The outer shell of a driving robot is a 3 mm ABS tube, about 500 mm across. This part gives its foot a firm edge that is screwed to the chassis.

Datum: the robot's axis; z = 0 at the shell's foot; angles from the robot's left, toward its rear.
- Shell inside: radius about 250.8 at z = 0, narrowing to about 247.5 at z = 10.
- M6 screws come up from below on a radius of 225, at 30, 70, 110, 150 and opposite these.
- Two 6 mm dowels on the same radius, at 90° and 260°, set the shell's position.
- The shell is lowered over a frame whose corners reach a radius of 206.6.
- The drive wheels stand up through it: each reaches 208 mm to the side and, over its spring travel, 79 mm to front and rear of the axis.
- If people carry the robot by its shell, 43 kg hang here.
- 100 a year, 5 to 35 °C.

The ring must be glued all round to a tapering shell and hold threads. I mill it from 10 mm ABS plate: the same plastic bonds well and expands with the shell, and a cutter can give the outer edge the shell's slope, less 0.2 mm for glue.

The eight screw places get 8 mm holes for heat-set M6 inserts as long as the plate is thick. Such inserts commonly need that width; a 7 mm hole would be 1 mm too small. 14 mm of plate remains toward the bore. Carried by the shell, each takes 422 / 8 = 53 N. The two dowel holes are 6.4 mm. As they are not opposite each other, the shell goes on one way round only.

The bore has a radius of 207. That clears the frame's corners by 0.4 mm, so the shell has to be lowered straight; a wider bore would take land from the screws.

The wheels' corners lie beyond that radius, so a notch of 432 x 168 mm is cut across the bore. It leaves 8 mm at the wheels' sides and 5 mm at front and rear. The ring is narrowest at the notch's corners, about 18 mm.

The model, in CadQuery:

```python
"""Foot ring."""

import math
import cadquery as cq

WALL = 3
BOND = 0.2  # glue line
BODY_R, FOOT_R = 250, 254
FOOT_Z, FLARE_Z = 74, 84
FLARE_BLEND = 30
RIB_R = 207
FOOT_RING_T, FOOT_BOLT_R, FOOT_BOLT_ANGLES = 10, 225, (30, 70, 110, 150, 210, 250, 290, 330)
WHEEL_NOTCH = (432, 168, 8)  # length, width and corner of the wheels' way through the ring
BODY_DOWEL_ANGLES, BODY_DOWEL_HOLE = (90, 260), 6.4  # two dowels of the chassis locate the shell, one way round only
INSERT_HOLE = 8  # for heat-set M6 inserts


def sin(degrees):
    return math.sin(math.radians(degrees))


def cos(degrees):
    return math.cos(math.radians(degrees))


def polar(r, degrees):
    return (r * cos(degrees), r * sin(degrees))


FOOT_BOLTS = [polar(FOOT_BOLT_R, a) for a in FOOT_BOLT_ANGLES]
BODY_DOWELS = [polar(FOOT_BOLT_R, a) for a in BODY_DOWEL_ANGLES]


def foot_disc():
    """The foot ring without its openings; its rim follows the inside of the flared skin."""
    flare = (FOOT_R - BODY_R) / (FLARE_Z - FOOT_Z)
    angle = math.degrees(math.atan(flare))
    # the blend between flare and body, centred outside the skin
    blend = FLARE_BLEND + WALL + BOND
    blend_x = BODY_R + FLARE_BLEND
    blend_z = FLARE_Z - FOOT_Z + FLARE_BLEND * math.tan(math.radians(angle / 2))

    def on_blend(z):
        return (blend_x - math.sqrt(blend**2 - (blend_z - z) ** 2), z)

    start_x, start_z = blend_x - blend * cos(angle), blend_z - blend * sin(angle)
    return (
        cq.Workplane("XZ")
        .lineTo(start_x + flare * start_z, 0)
        .lineTo(start_x, start_z)
        .threePointArc(on_blend((start_z + FOOT_RING_T) / 2), on_blend(FOOT_RING_T))
        .lineTo(0, FOOT_RING_T)
        .close()
        .revolve(360, (0, 0), (0, 1))
    )


def foot_bore():
    """The way that frame and wheels take through the foot ring."""
    length, width, corner = WHEEL_NOTCH
    notch = (
        cq.Workplane("XY")
        .box(length, width, FOOT_RING_T, centered=(True, True, False))
        .edges("|Z")
        .fillet(corner)
    )
    return cq.Workplane("XY").circle(RIB_R).extrude(FOOT_RING_T).union(notch)


bolt_holes = cq.Workplane("XY").pushPoints(FOOT_BOLTS).circle(INSERT_HOLE / 2).extrude(FOOT_RING_T)
dowel_holes = cq.Workplane("XY").pushPoints(BODY_DOWELS).circle(BODY_DOWEL_HOLE / 2).extrude(FOOT_RING_T)

result = foot_disc().cut(foot_bore()).cut(bolt_holes).cut(dowel_holes)
```
